Two of these posts carry the front of a bridge over a worktable. Heights are measured from the post's foot.

The foot stands on a flat steel seat 24 mm across. An M8 bolt rises through the seat on the post's axis and enters the post by 16 mm. A 40 mm square beam rests on top, with its underside at 430 mm. On the rear face, 40 mm high ties meet the post with their centres at 20 and 182 mm, and a cross beam, just behind the post, ends flush with its inner face at 182 mm. All these are joined by corner brackets with M8 screws on the post's centre lines. The left post also takes an M6 screw in its front face at 375 mm, for a panel.

Someone may pull the top forward with 150 N. The bridge must be squared up during assembly. We build 400 posts a year.

Brackets meet this post on two faces, and the bridge has to be squared before they are tightened. Fixed holes would work against that. Slotted 40 × 40 mm aluminium profile takes a nut at any height on all four sides, so the post needs no cross holes.

The saw cut sets the 430 mm length. The profile's 6.8 mm core is already the right size for an M8 thread, so the foot is simply tapped 20 mm deep for a bolt that enters 16 mm.

If one post took the whole pull without help from the ties, the moment at its foot would be 150 × 430 = 64.5 Nm. With a section modulus of about 5,300 mm³ that is 12 MPa. Stiff joints matter here, and strength is ample.

The model, in FreeCAD:

```python
"""Front post. It lies along x with its middle at the origin; the foot is the end at x = -215."""

import FreeCAD as App
import Part
from FreeCAD import Vector

RIGHT = Vector(1, 0, 0)

TABLE_H = 730
PROFILE, SLOT = 40, 8.2
LIP, SLOT_WIDE, SLOT_FLOOR = 4.5, 20, 12.3
SLOT_FLOOR_WIDE, PROFILE_CORE = 12, 6.8
PROFILE_VOID, PROFILE_WALL, PROFILE_CORNER = 6, 2, 1
HALF = PROFILE / 2
TOP_BEAM_Z = 1180
FRONT_POST_L = TOP_BEAM_Z - HALF - TABLE_H
POST_THREAD = 20


def profile_section():
    """The outline of the slotted profile, and its four corner voids."""
    flank = [(SLOT / 2, HALF), (SLOT / 2, HALF - LIP), (SLOT_WIDE / 2, HALF - LIP), (SLOT_WIDE / 2, HALF - SLOT_FLOOR + (SLOT_WIDE - SLOT_FLOOR_WIDE) / 2),
             (SLOT_FLOOR_WIDE / 2, HALF - SLOT_FLOOR)]
    side = [(HALF - PROFILE_CORNER, HALF), *flank, *[(-u, v) for u, v in flank[::-1]], (PROFILE_CORNER - HALF, HALF)]
    near, far = HALF - PROFILE_WALL - PROFILE_VOID, HALF - PROFILE_WALL
    void = [(near, near), (far, near), (far, far), (near, far)]
    quarters = [(1, 0), (0, 1), (-1, 0), (0, -1)]
    return [(c * u - s * v, s * u + c * v) for c, s in quarters for u, v in side], [[(c * u - s * v, s * u + c * v) for u, v in void] for c, s in quarters]


length = FRONT_POST_L
foot = Vector(-length / 2, 0, 0)


def bar(outline):
    """A prism over the whole length of the post, from an outline in y and z."""
    points = [Vector(foot.x, y, z) for y, z in outline]
    return Part.Face(Part.makePolygon(points + points[:1])).extrude(RIGHT * length)


rim, voids = profile_section()
part = bar(rim)
for void in voids:
    part = part.cut(bar(void))
part = part.cut(Part.makeCylinder(PROFILE_CORE / 2, length, foot, RIGHT))
part = part.cut(Part.makeCylinder(8 / 2, POST_THREAD, foot, RIGHT))  # the core is open already

result = part
Part.show(result)
```
